Design the body of a driven wheel, 36.6 mm over its tread, for a 380 g toy. Heights z run outward along the wheel axis from the leg's seam, mm.
- Axle: 3.5 mm steel stem ending at z 21, where the cap is screwed against it.
- Drive gear: 7 mm sleeve, pressed outward by a spring. Four ramps on its end start at z 12.3: 2.1 wide at the root, 0.9 at the crest, 0.7 high. They must drive the wheel, and jump at 0.08 N·m.
- Leg: boss 10 across up to z 12; well of radius 17.2 with its floor at z 8.8.
- Tread: soft ring, z 13.5 to 24, inner radius 14.8 at the outer edge, six slots 1.7 wide and 0.75 deep; it must not creep.
- Cap: skirt 26.3 across, entering 3 mm from z 24; its sleeve, 7 across, ends at z 21.
- Indoor floors. 200,000 a year.

Tread, cap and drive meet here at three radii, so the hub is a cup that opens outward, with a boss in its middle.

The boss runs from z 12.3 to 21 and sits on the stem with a bore of 3.65 mm at its inner end. That end has four notches that match the ramps. They carry the drive, and let go when a child turns the wheel.

The back is recessed round the boss, to a radius of 5.5 mm, so the leg's boss reaches inside the wheel and less of the wheel overhangs. From there to a radius of 14.7 mm the back lies at z 9.3, 0.5 mm off the floor of the well.

Six keys, 1.6 mm wide and 0.7 mm high, stop the tread from creeping. At 0.08 N·m each takes under 1 N. A shoulder of 17.2 mm radius holds the tread on the inner side, and the cap shuts it in outside.

It is moulded in ABS and parts at that shoulder. Its walls are 1.5 mm, and 2 mm round the bore. Carried down to the back, the shoulder would be a solid ring 4 mm thick, from a radius of 13.2 to 17.2 mm, which would sink and cool slowly. So the back is cut away outside a radius of 14.7 mm, up to z 12. That leaves a 1.5 mm wall, and a 1.5 mm flange behind the tread.

The part in build123d (millimetres):

```python
"""Front wheel hub."""

import math
from build123d import *

CORE_DRAFT = 0.6
GAP = 0.15  # round a piece that lies in another
HUB_BACK = 9.3
TREAD_Z = (13.5, 24)
HUB_BACK_R, TREAD_R, DRUM_R = 14.7, (17.3, 16.7), 14.8  # outside the first, only a flange is left behind the tread
WHEEL_BOSS_Z = (12.3, 21)
WHEEL_KEYS = 6
AXLE_SLEEVE_D = 7
WHEEL_CLUTCH_TEETH, WHEEL_CLUTCH_TOOTH = 4, (2.1, 0.9, 0.7)  # it slips at about 0.08 N m, twice what the motor gives
AXLE_STEM_D = 3.5


def lean(height, angle=CORE_DRAFT):
    return abs(height) * math.tan(math.radians(angle))


def post(at, d, root, tip, angle=CORE_DRAFT):
    """A boss or core pin along z: d across at its tip, and drafted toward its root."""
    return Solid.make_cone(d / 2 + lean(tip - root, angle), d / 2, abs(tip - root), Plane((*at, root), z_dir=(0, 0, tip - root)))


def drafted(face, root, tip, angle=CORE_DRAFT):
    """The face at the root, narrowing toward the tip."""
    body = Solid.extrude_taper(face, (0, 0, abs(tip - root)), angle)
    return Pos(0, 0, root) * (body if tip > root else body.mirror(Plane.XY))


def rib(x0, x1, y0, y1, root, tip):
    """A rib or core blade along z with these sizes at its tip."""
    grow = 2 * lean(tip - root)
    return drafted(Pos((x0 + x1) / 2, (y0 + y1) / 2) * Face.make_rect(abs(x1 - x0) + grow, abs(y1 - y0) + grow), root, tip)


def polygon(points):
    return Face(Wire.make_polygon(points))


def turned(points):
    """A body about z through points (radius, z)."""
    return Solid.revolve(polygon([(r, 0, z) for r, z in points]), 360, Axis.Z)


def tooth_section(tooth, r, z, spread=1.0):
    root, crest, height = tooth
    return polygon([(r, spread * y / 2, z + rise) for y, rise in ((-root, 0), (root, 0), (crest, height), (-crest, height))])


def wheel_clutch_teeth():
    r0, r1 = 1.3, AXLE_SLEEVE_D / 2 + 0.2
    ramp = Solid.extrude(tooth_section(WHEEL_CLUTCH_TOOTH, r0, WHEEL_BOSS_Z[0]), (r1 - r0, 0, 0))
    return [Rot(0, 0, 360 * k / WHEEL_CLUTCH_TEETH) * ramp for k in range(WHEEL_CLUTCH_TEETH)]


def tread_keys(more):
    return [Rot(0, 0, 360 * k / WHEEL_KEYS) * rib(DRUM_R - 0.5, DRUM_R + 0.7 + more, -0.8 - more, 0.8 + more, *TREAD_Z) for k in range(WHEEL_KEYS)]


bore = [post((0, 0), AXLE_STEM_D + GAP, *WHEEL_BOSS_Z[::-1]), *wheel_clutch_teeth()]

(low, high), (foot, top), wall = TREAD_Z, WHEEL_BOSS_Z, 1.5
with BuildPart() as drum:
    add(turned([(0, foot), (5.5, foot), (5.7, HUB_BACK), (HUB_BACK_R - lean(low - wall - HUB_BACK), HUB_BACK), (HUB_BACK_R, low - wall),
                (TREAD_R[0] - 0.5, low - wall), (TREAD_R[0] - 0.1, low), (DRUM_R + lean(high - low, 1), low), (DRUM_R, high),
                (DRUM_R - wall, high), (DRUM_R - wall - 0.15, HUB_BACK + wall), (7.1, HUB_BACK + wall), (6.9, foot + wall), (3.9, foot + wall), (3.8, top), (0, top)]))
    add(tread_keys(0))
    add(bore, mode=Mode.SUBTRACT)

result = drum.part
```
